Lower right side skin of a bench machine, covering drives and cables; 120 a year. It comes off for service. Datum: x from the centre plane, y from the base's front, z from the bench.

- Bottom rail: outer face x 301, z 58 to 108; M4 threads at y 160 and 640, z 83.
- Base side: x 302.5. Two screw heads, 7 wide and 4 high, stand on it at y 82 and 170, z 290. Another screw, at y 75, z 83, must stay reachable.
- Rear leg: face y 788, M4 threads at x 276, z 130 and 218.
- A post, x 293 to 313, y 234 to 254, and a column with cables, to x 359, y 612 to 788, rise through its top.
- The upper side cover, outer face x 370, stands on it at z 320, with M4 screws at x 345, y 290 and 480.

People lean on it with 100 N. Ink gets spilt.

This is a large, thin shell in small numbers, so it is 1.2 mm 304 sheet, laser cut and bent. The outer wall stands at x 370, flush with the cover above, and slopes in to x 345 at the foot. The front wall leans back 8 degrees below the same knee.

A flange lies on the bottom rail and takes two screws. They are driven from outside through 10 mm holes in the sloping wall, square to it, so no screw stands proud of the side. Two more access holes serve the base's own screws with the pod in place.

An inner flange hangs down beside the base, with 8.5 mm holes that slip over the two 7 mm screw heads. Those heads then carry a leaning hand, with up to 100 N on one of them.

The top is notched for the post, and cut out to x 362 for column and cables. Clinch nuts in it hold the upper cover, so both can come off as one. A rear flange is screwed to the leg.

The model, in CadQuery:

```python
"""Right pod."""

import math
import cadquery as cq

SKIN = 1.2
PAN = 3
BASE_HALF, HALF = 302.5, 370  # half widths of the base front and over the side pods
UNDERSIDE, DECK = 55, 320
LIP_Y = 95  # seam between front shell and deck
REAR = 788  # rear face of the frames
BACK = REAR + SKIN
POD_Y, POD_KNEE, POD_FOOT, POD_CREASE = 35, 150, 345, 8
HOOD_Y = 234
POD_FLANGE, ACCESS_HOLE, CABLE_WAY = 91, 10, 362  # the pod's flange on the sill, its holes for a driver and its notch for the duct
SILL = 50
POST = 20
SILL_X, SILL_Z = 276, UNDERSIDE + PAN + SILL / 2
LEG_HOLES = (130, 218)
POD_HOLES = (160, 640)
SHELL_Y = (75, 82)
POST_X, POST_Y = 303, (HOOD_Y + POST / 2, REAR - POST / 2)
POST_OUT = POST_X + POST / 2
BED_TOP = 300
BED = 20
BED_MID = BED_TOP - BED / 2
DECK_HOLES = (170, 330, 580)
COLUMN_Y = (612, 722)
COVER_FOOT = (345, (290, 480))
THREAD = {3: (0.5, 3.4, 6.5, 5.5, 2.5), 4: (0.7, 4.5, 8.5, 7, 3), 5: (0.8, 5.5, 9.5, 8.5, 4), 8: (1.25, 9, 14.5, 13, 6), 10: (1.5, 11, 17.5, 16, 8), 12: (1.75, 13.5, 20, 18, 10)}
CLINCH_HOLE = 5.4
RIGHT, LEFT, FORWARD, DOWN = (1, 0, 0), (-1, 0, 0), (0, -1, 0), (0, 0, -1)


def block(x, y, z):
    """A box between two x, two y and two z."""
    return cq.Workplane().box(x[1] - x[0], y[1] - y[0], z[1] - z[0], centered=False).translate((x[0], y[0], z[0]))


def about(half, middle=0):
    return (middle - half, middle + half)


def drill(d, deep, way, points):
    """Cylinders to cut, from the points along the way."""
    return cq.Workplane().newObject([cq.Solid.makeCylinder(d / 2, deep, cq.Vector(p), cq.Vector(way)) for p in points])


def clearance(m, deep, way, points):
    """Clearance holes for a screw."""
    return drill(THREAD[m][1], deep, way, points)


def outline(*corners):
    return cq.Sketch().polygon([*corners, corners[0]])


def folded(t, *line):
    """Section of bent sheet: one face follows the line, and the metal lies to its left."""
    points = [cq.Vector(*p) for p in line]
    lefts = [cq.Vector(a.y - b.y, b.x - a.x).normalized() for a, b in zip(points, points[1:])]
    pairs = list(zip([lefts[0], *lefts], [*lefts, lefts[-1]]))
    others = [p + (m + n) * (t / (1 + m.dot(n))) for p, (m, n) in zip(points, pairs)]
    sketch = outline(*[(p.x, p.y) for p in points + others[::-1]])
    for p, q, (m, n) in list(zip(points, others, pairs))[1:-1]:
        outer, inner = (p, q) if m.cross(n).z > 0 else (q, p)
        for corner, r in ((outer, 2 * t), (inner, t)):
            sketch = sketch.vertices(cq.selectors.NearestToPointSelector(corner.toTuple())).fillet(r).reset()
    return sketch


def along(axis, span, sketch):
    """Extrudes a sketch over a span of x (it is drawn in y, z), of y (in x, z) or of z (in x, y)."""
    plane, origin, sign = {"x": ("YZ", (span[0], 0, 0), 1), "y": ("XZ", (0, span[0], 0), -1), "z": ("XY", (0, 0, span[0]), 1)}[axis]
    return cq.Workplane(plane, origin=origin).placeSketch(sketch).extrude(sign * (span[1] - span[0]))


def grid(xs, ys, z):
    return [(x, y, z) for x in xs for y in ys]


def make_right_pod():
    t, inner, edge = SKIN, BASE_HALF + 0.5, HALF - 2 * SKIN
    low = UNDERSIDE + PAN - t
    setback = (POD_KNEE - low) * math.tan(math.radians(POD_CREASE))
    front, post, rear, tongue = POD_Y + 2 * t, HOOD_Y - 0.5, BACK - 2 * t, SILL_X + SILL / 2
    lean = cq.Vector(low - POD_KNEE, 0, HALF - POD_FOOT).normalized()  # into the wall below the knee
    section = [(tongue, POD_FLANGE), (tongue, low), (POD_FOOT, low), (HALF, POD_KNEE), (HALF, DECK), (inner, DECK)]

    # the front wall leans back below the knee
    face = along("x", (inner, edge), folded(t, (POD_Y, DECK), (POD_Y, POD_KNEE - 2), (POD_Y + setback, low)))
    face = face.cut(along("y", (POD_Y, POD_Y + 2 * setback), outline((edge, POD_KNEE - 8), (POD_FOOT, low - 1), (edge, low - 1))))

    part = along("y", (post, rear), folded(t, *section))
    part = part.union(along("y", (front, post), folded(t, *section, (inner, BED_TOP - BED))))
    part = part.cut(drill(8.5, t, RIGHT, grid([inner], (SHELL_Y[1], DECK_HOLES[0]), BED_MID)))  # a hand's weight on the pod goes onto two screw heads
    part = part.cut(along("x", (tongue, HALF), outline((POD_Y, POD_KNEE - 1), (front, POD_KNEE - 1), (front + setback, low + 3), (front + setback, low), (POD_Y, low))))
    for span in ((POD_Y, LIP_Y + 5), (700, BACK)):  # the flange lies on the sill, behind the front shell
        part = part.cut(block((tongue, tongue + 3 * t), span, (low, POD_FLANGE)))
    part = part.cut(block((inner, POST_OUT + 1), about(POST / 2 + 0.5, POST_Y[0]), (DECK - t, DECK)))
    part = part.cut(block((inner, CABLE_WAY), (COLUMN_Y[0] - 3, BACK), (DECK - t, DECK)))  # column and cable way
    part = part.union(along("z", (POD_KNEE + 1, DECK - 2 * t), folded(t, (HALF - 10, POD_Y), (HALF, POD_Y), (HALF, BACK), (HALF - 10, BACK))))
    part = part.union(face)
    part = part.union(along("y", (rear + t, BACK), outline((SILL_X - 10, low), (POD_FOOT, low), (edge, POD_KNEE - 8), (edge, DECK), (SILL_X - 10, DECK))))
    part = part.cut(clearance(4, t, RIGHT, grid([tongue], POD_HOLES, SILL_Z)))
    sloped = POD_FOOT + (HALF - POD_FOOT) * (SILL_Z - low) / (POD_KNEE - low)
    part = part.cut(drill(ACCESS_HOLE, t, lean, grid([sloped], (SHELL_Y[0], *POD_HOLES), SILL_Z)))  # a driver reaches the screws of pod and front shell from the side
    part = part.cut(drill(ACCESS_HOLE, t, LEFT, [(HALF, SHELL_Y[1], BED_MID)]))
    part = part.cut(drill(CLINCH_HOLE, t, DOWN, grid(COVER_FOOT[:1], COVER_FOOT[1], DECK)))
    return part.cut(clearance(4, t, FORWARD, [(SILL_X, BACK, z) for z in LEG_HOLES]))


result = make_right_pod()
```
